This piece closes the hollow rod of an electric cylinder and carries the customer's load on an M42 x 2 male thread, class 6g, with at least 65 mm of usable length. It sees 25.5 kN in push and pull, 38 kN at the limit, and no side load.

Datum: the rod's front face. The rod is 55.9 mm outside. Its mouth has a 49 mm pilot bore, 11 mm deep, then an M48 x 1.5 thread down to 29 mm. Inside, the end of the ball screw comes to within 34 mm of the datum, so stay clear of it. A 5 mm pin, 16 long, will lock the joint, 5 mm behind the datum; its hole is drilled through the rod's wall into the stub, 18 mm deep, once the joint is tight.

The joint is tightened to 450 N m through the M42 thread, and no tool may grip the rod. Later the customer steadies the rod with a hook spanner that has a 5 mm pin. Yearly: 300.

One turned piece joins two threads, and 450 N m passes through the smaller one. Toughened 42CrMo4 gives margin for that. In tension the M42's core, 39.4 mm, less a 9 mm centre hole, bears 38,000 / 1,156 = 33 MPa.

The stub is 28 mm long, 6 mm clear of the ball screw. A 48.97 mm pilot behind the M48 thread centres it, and a 55.9 mm collar seats on the rod's face. Tightening gives about 450 / (0.2 x 0.048) = 47 kN of preload, so the seat stays closed at 38 kN. A cross hole in the pilot takes the lock pin. The model shows it as it ends up: drilled before the joint is tight, it would not line up with the rod's.

The collar is 8 mm long and has a 5.2 mm hole for the pin spanner, so the chrome is never gripped. A 3 mm fillet leads from it into a plain neck.

The M42 thread is 76 mm long. Its crest is turned to 41.8 mm before the thread is cut, as a full 42.00 mm would be 0.04 over the class 6g limit of 41.96. From there the cut is 1.2 mm deep, to the 39.4 mm core, which brings the flanks to class 6g too; 1.3 mm would take them below the class.

The model, in CadQuery:

```python
"""Rod end."""

import math
import cadquery as cq

LEAD_IN = 0.5
PLAY = 0.05
SEAT_PLAY = 0.03
ROD_D = 56
ROD_GROUND_D = ROD_D - 2 * PLAY  # the chrome takes up half of this play
JOINT_CHAMFER = 1.2
RELIEF_W = 3
RELIEF_R = 1
STUB_D, STUB_L, STUB_NECK_D, STUB_PILOT_D, STUB_PILOT = 48, 28, 45.6, 49, 10  # the rod end's thread in the rod
LOCK_PIN_D = 5
LOCK_PIN_L = 16
LOCK_PIN_Z = 5
COLLAR_H, END_L, END_FILLET, END_CHAMFER = 8, 105, 3, 1.5
END_D, END_PITCH, END_THREAD = 41.8, 2, 76  # M42 x 2, ISO 4395 rod end, its crest turned to class 6g
END_DEPTH, END_ROOT = 1.2, 0.3  # flanks to ISO 965 class 6g
CENTRE_D, CENTRE_DEPTH = 9, 14
SPANNER_D, SPANNER_DEPTH = 5.2, 6


def rims(body, *circles):
    """The round edges of a part with these (diameter, z)."""
    return body.edges("%CIRCLE").filter(
        lambda e: any(abs(2 * e.radius() - d) < 1e-3 and abs(e.Center().z - z) < 1e-3 for d, z in circles))


def half_section(steps):
    """The half section of a turned piece from its (diameter, z) corners."""
    return cq.Workplane("XZ").polyline([(d / 2, z) for d, z in steps]).close()


def helix_grooves(section, radius, lead, z, turns):
    """A right-hand groove that rises from z: one swept turn, repeated."""
    path = cq.Workplane(obj=cq.Wire.makeHelix(lead, lead, radius))
    turn = section.sweep(path, isFrenet=True).val()
    return [turn.moved(cq.Location((0, 0, z + k * lead))) for k in range(turns)]


def end_thread_section():
    flank = math.tan(math.radians(30)) * (END_DEPTH + 0.1)
    root, crest = END_D / 2 - END_DEPTH, END_D / 2 + 0.1
    return cq.Workplane("XZ").polyline([
        (root, -END_ROOT / 2), (crest, -END_ROOT / 2 - flank), (crest, END_ROOT / 2 + flank), (root, END_ROOT / 2)]).close()


pilot_d, neck = STUB_PILOT_D - SEAT_PLAY, -STUB_PILOT - RELIEF_W
end = half_section([
    (0, -STUB_L), (STUB_D, -STUB_L), (STUB_D, neck), (STUB_NECK_D, neck), (STUB_NECK_D, -STUB_PILOT), (pilot_d, -STUB_PILOT),
    (pilot_d, 0), (ROD_GROUND_D, 0), (ROD_GROUND_D, COLLAR_H), (END_D, COLLAR_H), (END_D, END_L), (0, END_L)
]).revolve(360, (0, 0, 0), (0, 1, 0))
end = rims(end, (END_D, COLLAR_H)).fillet(END_FILLET)
end = rims(end, (STUB_NECK_D, neck), (STUB_NECK_D, -STUB_PILOT)).fillet(RELIEF_R)
end = rims(end, (END_D, END_L)).chamfer(END_CHAMFER)
end = rims(end, (STUB_D, -STUB_L)).chamfer(JOINT_CHAMFER)
end = rims(end, (ROD_GROUND_D, 0), (ROD_GROUND_D, COLLAR_H)).chamfer(LEAD_IN)

centre = cq.Workplane("XY", origin=(0, 0, END_L)).circle(CENTRE_D / 2).extrude(-CENTRE_DEPTH)
spanner = cq.Workplane("XZ", origin=(0, ROD_D / 2, COLLAR_H / 2)).circle(SPANNER_D / 2).extrude(SPANNER_DEPTH)
lock_pin = cq.Workplane("YZ", origin=(ROD_D / 2, 0, -LOCK_PIN_Z)).circle(LOCK_PIN_D / 2).extrude(-(LOCK_PIN_L + 2))
end = end.cut(centre).cut(spanner).cut(lock_pin)

grooves = helix_grooves(end_thread_section(), END_D / 2, END_PITCH, END_L - END_THREAD, END_THREAD // END_PITCH)
result = cq.Workplane(obj=end.val().cut(*grooves).clean())
```
